Inside the trip coil of a circuit breaker, this bobbin guides a steel plunger, 5 mm in diameter and 10 mm long, through a 3 mm stroke, stops it at the bottom against a 2.1 N spring, and holds the fixed core above it. Heights count from the plunger's lower end at rest: the coil, 7.4 mm in bore, spans 4 to 17.2 mm; the steel yoke's lower limb, with a 7.4 mm fork, spans 2 to 3 mm, and the underside of its upper limb is at 18.2 mm; the core's knurled 5.6 mm shank comes down through that limb to 13 mm; a housing rib lies at -1.1 mm. The coil's 1.12 mm lead runs down 4.3 mm from the axis, the winding gives off 0.65 W at rated current, and the yearly number is 2,000,000.

Only 1.2 mm lies between the plunger and the winding, and the bobbin's wall must fit there with play on both sides. A tube of 7.2 mm outside leaves 0.1 mm to the coil, and its wall is 0.8 to 1 mm thick.

The bore tapers by 0.5° so that its core pin can be drawn. It is widest at the top and still leaves 0.08 mm round the plunger at the bottom. A closed floor 1 mm thick stops the plunger there.

The top 5.4 mm of the bore is 5.54 mm in diameter. The core's knurl bites into it and holds the core.

A collar 9 mm across bears against the underside of the yoke's lower limb. It has a flat on one side, which lets the coil's lead pass 0.14 mm from the tube.

The material is glass-filled PBT, injection moulded: it stands the coil's warmth, and it hardly swells in damp air, which would close the small gap round the plunger.

CAD program (build123d, mm):

```python
"""Bobbin. Z = 0 is the coil's lower end, 4 mm above the plunger's lower end at rest.

The constants give heights in the whole breaker, where the plunger's lower end is at 21.
"""

from build123d import *

DRAFT = 0.6
COIL_Y = -34.6
COIL_Z = 25
BOBBIN_R, BOBBIN_Z, COLLAR_R, COLLAR_T = 3.6, 20, 4.5, 1
PLUNGER_D, PLUNGER_L, PLUNGER_Z, STROKE = 5, 10, 21, 3
CORE_D = 5.6
CORE_L = 6.2
PLUNGER_TOP = PLUNGER_Z + PLUNGER_L
CORE_Z = PLUNGER_TOP + STROKE
YOKE = ([(COIL_Y + 4.8, 23.5), (-42.7, 23.5), (-42.7, 39.7), (COIL_Y + 4.8, 39.7)], 1, 12, 1.5)


def patches(*boxes, discs=()):
    """Rectangles (x0, y0, x1, y1) and discs (centre, radius) as one sketch."""
    with BuildSketch() as sketch:
        for x0, y0, x1, y1 in boxes:
            with Locations(((x0 + x1) / 2, (y0 + y1) / 2)):
                Rectangle(abs(x1 - x0), abs(y1 - y0))
        for centre, radius in discs:
            with Locations(centre):
                Circle(radius)
    return sketch.sketch


def layer(sketch, start, end, mode=Mode.ADD, taper=DRAFT):
    """Extrudes a sketch from one level to another, narrowing by the draft."""
    solids, way = [], 1 if end > start else -1
    for face in sketch.faces():
        solid = Solid.extrude(Pos(0, 0, start) * face, (0, 0, end - start))
        walls = [f for f in solid.faces() if abs(f.normal_at().Z) < 0.5]
        solids.append(solid.draft(walls, Plane((0, 0, start), z_dir=(0, 0, way)), taper) if taper else solid)
    add(solids, mode=mode)


foot, top = BOBBIN_Z - COIL_Z, CORE_Z + CORE_L - YOKE[1] - COIL_Z
with BuildPart() as bobbin:
    with BuildSketch(Plane.XY.offset(foot)):
        Circle(BOBBIN_R)
    extrude(amount=top - foot)
    with BuildSketch(Plane.XY.offset(-2)):  # collar under the yoke's fork
        Circle(COLLAR_R)
        with Locations((0, BOBBIN_R + 0.95)):  # the flat lets the coil's lead pass
            Rectangle(2 * COLLAR_R, 2, mode=Mode.SUBTRACT)
    extrude(amount=-COLLAR_T)
    layer(patches(discs=[((0, 0), PLUNGER_D / 2 + 0.24)]), top, PLUNGER_Z - COIL_Z, Mode.SUBTRACT, taper=0.5)
    with Locations((0, 0, top)):
        Hole(CORE_D / 2 - 0.03, top + COIL_Z - CORE_Z + 0.2)  # the core's knurl bites in here

result = bobbin.part
```
